- A gloved finger switches a laboratory instrument on and off with this button, at about 5 N.
- Positions are (x from the middle, z from the bench), depths forward from the bulkhead's front face; mm.
- Switch: 6 mm plunger at (144.5, 143.5), tip at depth 28. Its neck, 10 mm across, reaches depth 18; its flange, 17.5 wide and 23.5 high, stands 2 mm proud of the bulkhead. It latches after 2 mm and bottoms at 3 mm. Hard presses must not reach the switch's own stop.
- Guides: two sleeves in the bulkhead at (130.5, 132) and (158.5, 155), bore 5.1, running back 16 from depth 0. Shoulder screws of 5 mm with M4 threads run in them.
- Neighbouring edges: door z 166.5, lower panel z 120.5, drawer front x 117.9. The housing's side is at x 170; the front edge of its 1.5 mm sheet is at depth 2, behind the button's rim.
- The front bows from depth 62 at x 0 to 40 at x 170.
- It must not jam when pressed at a corner.
- 1,500 a year, wiped with 70% ethanol.

The stroke has to end between 2 mm, where the switch latches, and 3 mm, where it bottoms. Four posts therefore stop 2.5 mm short of the bulkhead. A hard press lands on them and spares the switch.

- **Process:** injection moulded PC-ABS V0 with 2.5 mm walls. Cap, posts and plunger socket come out in one piece, all drawn along the stroke.
- **Posts:** 8.5 mm across and cored for M4 inserts. The two in line with the sleeves take the shoulder screws, which guide the button and keep it captive.
- **Gaps:** 1 mm to door and panel at the rear edge, and more to the drawer front. The sleeves let the face tilt by about 0.1/16 x 54 = 0.3 mm, so a corner press does not rub.
- **Socket:** 7 mm deep, for a light push fit on the plunger. Its mouth is at depth 21, so a full press leaves 0.5 mm to the switch's neck.
- **Rim:** 6 mm from the bulkhead and 4 mm from the edge of the housing's side, so the posts touch first.
- **Symbol:** a 16 mm power sign, sunk 0.8 mm.

The part in FreeCAD (millimetres):

```python
"""Power button. The bulkhead's front face is at y = 2, and forward is -y."""

import math
import FreeCAD as App
import Part
from FreeCAD import Vector


def grid(xs, ys):
    return [(x, y) for x in xs for y in ys]


def pm(half, middle=0):
    return middle - half, middle + half


W = 340
BULKHEAD_Y = 2
FRONT = 60
BOW = 22
CAP_WALL = 2.5
DRAFT = 1
GAP = 0.5
BOW_R = ((W / 2) ** 2 + BOW**2) / (2 * BOW)
EDGE_R = 1
BAND_Z, DRAWER_X = (121, 166), 118.5
BAND_MID, CAP_X = sum(BAND_Z) / 2, 144.5
BUTTON = (DRAWER_X + 2 * GAP, W / 2, BAND_Z[0] + GAP, BAND_Z[1] - GAP, 4)
SLOT_END = 8
SYMBOL_D, SYMBOL_LINE, SYMBOL_Z = 16, 1.6, 145
BOSS_D, INSERT_D, INSERT_L = 9.5, 5, 6  # holes for M4 heat-set inserts, whose knurl stands beyond them
PLUNGER_D = 6
PLUNGER_Y = -26
BUTTON_TRAVEL = 2.5
BUTTON_POSTS = grid(pm(14, CAP_X), pm(11.5, BAND_MID))  # they land on the bulkhead before the switch bottoms
POST_Y = BULKHEAD_Y - BUTTON_TRAVEL


def bow(inset=0):
    """All that lies behind the bowed front, over the height of the band."""
    centre = BOW_R - FRONT
    return Part.makeCylinder(BOW_R - inset, BAND_Z[1] - BAND_Z[0], Vector(0, centre, BAND_Z[0]))


def facia(patch, inset=0):
    """One patch of the front as a drafted solid; with an inset, the room inside it."""
    x0, x1, z0, z1, rim = patch
    sections = []
    for y, i in ((-rim, inset), (-rim - FRONT, inset + FRONT * math.tan(math.radians(DRAFT)))):
        sections.append(Part.makePolygon([
            Vector(x0 + i, y, z0 + i),
            Vector(x1 - i, y, z0 + i),
            Vector(x1 - i, y, z1 - i),
            Vector(x0 + i, y, z1 - i),
            Vector(x0 + i, y, z0 + i),
        ]))
    return Part.makeLoft(sections, True, True).common(bow(inset))


def eased(body):
    """A patch with the edge round its face rounded."""
    return body.makeFillet(EDGE_R, [e for e in body.Edges if e.BoundBox.YMax < -2 * SLOT_END])


def bosses(wall, end, places, d=BOSS_D, bore=INSERT_D, seat=INSERT_L + 1, core=INSERT_D - 0.4):
    """Cored bosses from the inside of the front to y = end."""
    posts = []
    for x, z in places:
        cones = []
        for size, amount, taper in ((d, FRONT + end, -0.6), (bore + 0.06, seat, 0.6), (core, FRONT + end, 0.6)):
            tip = size / 2 - amount * math.tan(math.radians(taper))
            cones.append(Part.makeCone(size / 2, tip, amount, Vector(x, end, z), Vector(0, -1, 0)))
        posts.append(cones[0].cut(cones[1]).cut(cones[2]).common(bow(wall)))
    return posts


# Symbol: an open ring and a bar in its gap
outer, inner = SYMBOL_D / 2, SYMBOL_D / 2 - SYMBOL_LINE
half_gap = 1.5 * SYMBOL_LINE
outer_z = math.sqrt(outer**2 - half_gap**2)
inner_z = math.sqrt(inner**2 - half_gap**2)
ring = Part.Face(Part.Wire([
    Part.Arc(Vector(-half_gap, 0, outer_z), Vector(0, 0, -outer), Vector(half_gap, 0, outer_z)).toShape(),
    Part.LineSegment(Vector(half_gap, 0, outer_z), Vector(half_gap, 0, inner_z)).toShape(),
    Part.Arc(Vector(half_gap, 0, inner_z), Vector(0, 0, -inner), Vector(-half_gap, 0, inner_z)).toShape(),
    Part.LineSegment(Vector(-half_gap, 0, inner_z), Vector(-half_gap, 0, outer_z)).toShape(),
])).extrude(Vector(0, -FRONT, 0))
bar = Part.makeBox(SYMBOL_LINE, FRONT, 7, Vector(-SYMBOL_LINE / 2, -FRONT, 3))
bar = bar.makeFillet(0.7, [e for e in bar.Edges if e.BoundBox.YLength > FRONT / 2])
symbol = [s.translated(Vector(CAP_X - 1, 0, SYMBOL_Z)).cut(bow(0.8)) for s in (ring, bar)]

button = eased(facia(BUTTON)).cut(eased(facia(BUTTON, CAP_WALL)))
for stroke in symbol:
    button = button.cut(stroke)
button = button.fuse(
    bosses(CAP_WALL, PLUNGER_Y + 7, [(CAP_X, BAND_MID)], BOSS_D, PLUNGER_D, 7, PLUNGER_D - 1)
    + bosses(CAP_WALL, POST_Y, BUTTON_POSTS, 8.5)
)

result = button
Part.show(result)
```
